- Job: hold the upper and lower plates of a quadcopter apart at its nose, where most crashes arrive.
- Datum: the post's own axis, from the lower plate's top face.
- Plates: 1.5 mm thick with 2.2 mm holes; their facing surfaces are 20 mm apart.
- Each plate is held by an M2 x 5 screw, driven from outside.
- Room: the second post stands 20 mm away, and a camera 14 mm wide may come between them. On the other side a propeller's disc passes 4.4 mm from the axis.
- Loads: a share of the 8 N payload on the upper plate, and knocks from any side.
- 1,000 a year, as light as is sensible.

Two plates 20 mm apart and a screw from each side ask for a plain post, tapped at both ends. I turn it from 6061-T6 bar and anodise it black.

The camera leaves room for 6 mm of diameter. I take 4.5 mm, which keeps 1.25 mm of wall round the M2 thread and stays 2.2 mm clear of the propeller.

An M2 x 5 screw reaches 3.5 mm into the post, 1.75 times its diameter. The thread is 5 mm deep, so the screw clamps the plate before it runs out of thread. The tapping drill goes to 6.2 mm, as room for the tap's lead. Drilling right through would save only 0.04 g a post, which is not worth the deeper hole. The outer edges are broken by 0.15 mm.

The model, in CadQuery:

```python
"""Nose standoff."""

import cadquery as cq

M2 = 2
STANDOFF_D, STANDOFF_EDGE = 4.5, 0.15
NOSE_STANDOFF_L = 20
STANDOFF_THREAD_L, STANDOFF_DRILL_L, M2_CORE = 5, 6.2, 1.6
length = NOSE_STANDOFF_L

point = M2_CORE / 2 * 0.6                    # the 118 degree drill point
hole = (
    cq.Workplane("XZ")
    .polyline([
        (0, 0),
        (M2 / 2, 0),
        (M2 / 2, STANDOFF_THREAD_L),
        (M2_CORE / 2, STANDOFF_THREAD_L),
        (M2_CORE / 2, STANDOFF_DRILL_L),
        (0, STANDOFF_DRILL_L + point),
    ])
    .close()
    .revolve(360, (0, 0), (0, 1))
)
post = (
    cq.Workplane("XY")
    .circle(STANDOFF_D / 2)
    .extrude(length)
    .edges("%CIRCLE")
    .chamfer(STANDOFF_EDGE)
    .cut(hole)
    .cut(hole.mirror("XY", (0, 0, length / 2)))
)

result = post
```
